The handle of a camera stabiliser is held in one hand and houses its battery; 200 are needed a year, for dry use. From the middle of the foot (x forward, z up), a foam-padded 30 × 17 × 58 mm pack stands at z = 21 above an 18 mm high plug of 35.5 × 23.5 mm, round in front, which stops in the handle's mouth by a 45° conical rim, 37.1 × 25.1 mm at its foot, and whose sprung barbs reach y = ±12.8 at x = −16.3 to −11.3, undersides at z = 12; squeezing the handle must press the plug's two leaves inward at x = −3.5 to −1.5, z = 16. Two 1.4 mm leads run up past the pack, one of them to a rocker switch (19.2 × 12.9 mm cut-out, 1.6 mm panel at x = −28.5, z = 108.3), and a tray on top at z = 115, with M3 screws at x, y = ±9 and 3.6 mm locating holes at (−1.5, ±9), brings a 10 N push from 66 mm higher.

Battery, switch and tray all meet in one tube, so I print it upright in PETG, 40 × 28 mm outside with 2 mm walls. The switch housing's underside slopes at 45° and needs no support.

A bulkhead at z = 82 stops the padded pack. It bridges 18 mm between sloping haunches. A channel in the round nose takes the leads past the pack to a tie post.

The plug's barbs catch on the square sills of two blind pockets. Beside each pocket, a 0.8 mm slot frees an 8.6 mm wide tab of the wall. The wall round its root is thinned to 1 mm, so it bends as a hinge, and a pip on the tab pushes the leaf. Lugs behind the tab's bevelled edges stop it if it is squeezed with the plug out.

The push is worst along a diagonal, where it loads one tray screw with about 10 × 66/25.5 = 26 N. Brass inserts in ledges at least 5.5 mm deep take it. Two off-centre pegs let the tray fit one way only.

CAD program (CadQuery, mm):

```python
"""Grip."""

import cadquery as cq

WALL = 2.0
PUSH = 0.2  # a side, between prints that push together
M3_INSERT = 4.0
INSERT_L = 4.0
TIE_HEAD = (3.4, 3.6, 4.0)
TIE_BAR = 3.4
TIE_WAY = 1.7
GRIP_L, GRIP_W, GRIP_H, GRIP_R = 40.0, 28.0, 115.0, 3.0
NOSE_X = (GRIP_L - GRIP_W) / 2  # centre of the round nose
BORE_Y = GRIP_W / 2 - WALL
HOUSING_H, HOUSING_R, PANEL = 14.4, 2.0, 1.6
SWITCH_Z = 108.3
SWITCH_CUT = (19.2, 12.9)  # panel cut-out of the KCD1-101 rocker switch
TAB_X, TAB_W, TAB_R, TAB_ROOT, TAB_TOP, TAB_SLOT = -1.0, 8.6, 2.5, 4.5, 16.8, 0.8
TAB_T, PIP_XS, PIP_H, PIP_GAP = 1.6, (-3.5, -1.5), 1.6, 0.15  # the tab's thickness, and its pip over the cap's leaf
HINGE_T, HINGE_L, HINGE_H = 1.0, 16.0, 7.0  # the thin wall round the tab's root
TAB_LAND, TAB_STOP_ZS = 0.4, (8.5, 14.0)  # the square part of the tab's edges, and the lugs behind them
SILL_Z, CATCH, BARB_XS, BARB_LAND, BARB_RAMP = 12.0, 0.8, (-16.3, -11.3), 2.0, 3.0  # square catch of the cap's barbs, at the height of the pips
MOUTH, LAND = 0.8, 0.6  # conical seat of the cap
LEDGE_L, LEDGE_Y, LEDGE_H = 26.0, 5.0, 5.5
TRAY_SCREWS = [(x, y) for x in (-9.0, 9.0) for y in (-9.0, 9.0)]
PEGS, PEG_D = [(-1.5, -9.0), (-1.5, 9.0)], 3.0  # off centre, so that the tray fits one way
CAP_H = 18.0
CAP_FLOOR = 2.0
CAP_PLAY = 0.25
CAP_TRAVEL = 0.4
PACK_H = 58.0
BAY_L, BULKHEAD_SPAN, BULKHEAD_LIP = 31.4, 18.0, 1.2  # the bay takes a pack of up to 31 x 19 x 60
PAD_GAP = 3.0  # the battery's end pads are squeezed by a quarter
PACK_X, PACK_Z = WALL + (BAY_L - GRIP_L) / 2, CAP_H + PAD_GAP
BULKHEAD_Z = PACK_Z + PACK_H + PAD_GAP
CHANNEL_X, CHANNEL_W, POWER_TIE_Z = 15.35, 6.5, 96.0  # the way for the power leads past the battery
BOX = 57.0


def block(xs, ys, zs):
    """A box between two values on each axis."""
    middle = tuple(sum(ends) / 2 for ends in (xs, ys, zs))
    return cq.Workplane("XY", origin=middle).box(*(b - a for a, b in (xs, ys, zs)))


def prism(plane, points, start, end):
    """An outline extruded between two offsets from its plane."""
    return cq.Workplane(plane).workplane(offset=start).polyline(points).close().extrude(end - start)


def about(middle, size):
    return middle - size / 2, middle + size / 2


def grip_section(inset, z):
    """Flat at the rear and the sides, round at the nose."""
    rear, half = inset - GRIP_L / 2, GRIP_W / 2 - inset
    r = max(GRIP_R - inset, 0.5)
    return (
        cq.Workplane("XY", origin=(0, 0, z))
        .moveTo(NOSE_X, half)
        .lineTo(rear + r, half)
        .tangentArcPoint((rear, half - r), relative=False)
        .lineTo(rear, r - half)
        .tangentArcPoint((rear + r, -half), relative=False)
        .lineTo(NOSE_X, -half)
        .threePointArc((NOSE_X + half, 0), (NOSE_X, half))
        .close()
    )


def tab_block(grow, reach):
    """The tab's outline, extruded to reach on both sides of the middle."""
    return (
        block(about(TAB_X, TAB_W + 2 * grow), (-reach, reach), (TAB_ROOT, TAB_TOP + grow))
        .edges("|Y and >Z")
        .fillet(TAB_R + grow)
    )


def tab_wedges(offset, top):
    """A wedge along each edge of each tab, or offset outside it, running out below at 45 degrees."""
    half, land_y, low = TAB_W / 2 + offset, GRIP_W / 2 - TAB_LAND, TAB_STOP_ZS[0]
    wedges = cq.Workplane("XY")
    for side in (-1, 1):
        for end in (-1, 1):
            x = TAB_X + end * half
            section = [(x, side * land_y), (x, side * BORE_Y), (x - end * (land_y - BORE_Y), side * BORE_Y)]
            wedges = wedges.union(prism("XY", section, low, top))
    run_out = [(TAB_X - half, low), (TAB_X + half, low), (TAB_X, low + half)]
    return wedges.cut(prism("XZ", run_out, -GRIP_W, GRIP_W)).intersect(tab_block(offset + PUSH, GRIP_W))


face, chin, bay_x = -BOX / 2, GRIP_H - HOUSING_H, PACK_X + BAY_L / 2
bevels, lugs = tab_wedges(0, TAB_TOP), tab_wedges(TAB_SLOT, TAB_STOP_ZS[1])

# Switch housing, its underside at 45 degrees
side_view = [(face, GRIP_H), (face, chin), (face + 16, chin - 16), (face + 16, GRIP_H)]
grip = (
    block((face, face + 16), about(0, GRIP_W), (chin - 16, GRIP_H))
    .edges("|Z and <X")
    .fillet(HOUSING_R)
    .intersect(prism("XZ", side_view, -GRIP_W, GRIP_W))
)

# Tube, with the cap's seat in its mouth
seat = cq.Solid.makeLoft([grip_section(WALL - MOUTH, LAND).val(), grip_section(WALL, LAND + MOUTH).val()])
room = [(face + PANEL, GRIP_H), (face + PANEL, chin + 1), (face + PANEL + 12, chin - 11), (face + PANEL + 12, GRIP_H)]
grip = (
    grip.union(grip_section(0, 0).extrude(GRIP_H))
    .cut(grip_section(WALL, 0).extrude(GRIP_H))
    .cut(grip_section(WALL - MOUTH, 0).extrude(LAND))
    .cut(seat)
    .cut(prism("XZ", room, -BORE_Y, BORE_Y))
    .cut(block((face, face + PANEL), about(0, SWITCH_CUT[0]), (SWITCH_Z - SWITCH_CUT[1] / 2, GRIP_H)))
)

# A catch tab in each side, rooted below and freed by a slot
tab_y, pip_y, pocket_y = GRIP_W / 2 - TAB_T, BORE_Y - CAP_PLAY + PIP_GAP, BORE_Y + CATCH + PUSH
grip = grip.cut(tab_block(TAB_SLOT, GRIP_W).cut(tab_block(0, GRIP_W))).cut(tab_block(0, tab_y))

# Each tab's root and the wall round it are thin, and bend together as its hinge
hinge_y = GRIP_W / 2 - HINGE_T
half = [(hinge_y, 0), (hinge_y, HINGE_H), (hinge_y - WALL, HINGE_H + WALL)]
hinge = [*half, *[(-y, z) for y, z in reversed(half)]]
grip = grip.cut(prism("YZ", hinge, *about(TAB_X, HINGE_L)))

# Its edges are bevelled inside, and land on two lugs of the wall if it is pushed with the cap out
grip = grip.cut(bevels).union(lugs)
for side in (-1, 1):
    # The tab's pip, which pushes the cap's leaf in
    pip = [(tab_y, TAB_TOP - PUSH), (pip_y, TAB_TOP - PUSH), (pip_y, TAB_TOP - PIP_H), (tab_y, TAB_TOP - PIP_H - BARB_RAMP)]
    grip = grip.union(prism("YZ", [(side * y, z) for y, z in pip], *PIP_XS))

# Pockets for the cap's barbs, which catch on their sills
roof = SILL_Z + BARB_LAND + CAP_TRAVEL + PUSH
half = [(pocket_y, SILL_Z), (pocket_y, roof), (BORE_Y, roof + BARB_RAMP)]
pocket = [*half, *[(-y, z) for y, z in reversed(half)]]
grip = grip.cut(prism("YZ", pocket, BARB_XS[0] - 2 * CAP_PLAY, BARB_XS[1] + 2 * CAP_PLAY))

# Bulkhead over the battery, on haunches at the sides and the nose
top, span = BULKHEAD_Z + WALL, BULKHEAD_SPAN / 2
half = [(span, BULKHEAD_Z), (13, BULKHEAD_Z - 13 + span), (13, top)]
bulkhead = [*half, *[(-y, z) for y, z in reversed(half)]]
lip_x, nose = bay_x - BULKHEAD_LIP, GRIP_L / 2
haunch = [(lip_x, top), (lip_x, BULKHEAD_Z), (nose, BULKHEAD_Z - nose + lip_x), (nose, top)]
ribs = prism("YZ", bulkhead, -GRIP_L / 2, bay_x).union(prism("XZ", haunch, -GRIP_W / 2, GRIP_W / 2))

# Closed channel for the power leads, and the post that they are tied to
guide = [(bay_x + 6, CAP_H), (bay_x, CAP_H + 6), (bay_x, top), (bay_x + 6, top)]
post_x = CHANNEL_X - TIE_WAY / 2
for side in (-1, 1):
    ribs = ribs.union(prism("XZ", guide, *about(side * (CHANNEL_W / 2 + 0.8), 1.6)))
ribs = (
    ribs.union(block((bay_x, post_x), about(0, CHANNEL_W), (CAP_H + 7, top)))
    .cut(block((post_x, nose), about(0, CHANNEL_W), (CAP_H, top)))
    .union(block((post_x - WALL, post_x), about(0, TIE_BAR), (top, POWER_TIE_Z + 3)))
    .union(block((post_x - 3 * WALL, post_x), about(0, CHANNEL_W), (top, POWER_TIE_Z - TIE_HEAD[2] / 2)))
)

# Ledges for the tray
for side in (-1, 1):
    ledge = [(13, GRIP_H), (LEDGE_Y, GRIP_H), (LEDGE_Y, GRIP_H - LEDGE_H), (13, GRIP_H - LEDGE_H - 13 + LEDGE_Y)]
    ribs = ribs.union(prism("YZ", [(side * y, z) for y, z in ledge], -LEDGE_L / 2, LEDGE_L / 2))
grip = grip.union(ribs.intersect(grip_section(WALL / 2, 0).extrude(GRIP_H)))

rim = cq.Workplane("XY", origin=(0, 0, GRIP_H))
grip = (
    grip.cut(rim.pushPoints(TRAY_SCREWS).circle(M3_INSERT / 2).extrude(-(INSERT_L + 1)))
    .union(cq.Workplane("XY", origin=(0, 0, GRIP_H)).pushPoints(PEGS).circle(PEG_D / 2).extrude(2))
    .edges(">Z")
    .chamfer(0.4)
)

# Nail notch under the nose
grip = grip.cut(block((NOSE_X + 8, GRIP_L / 2), about(0, 8), (0, CAP_FLOOR + 2)))

result = grip
```
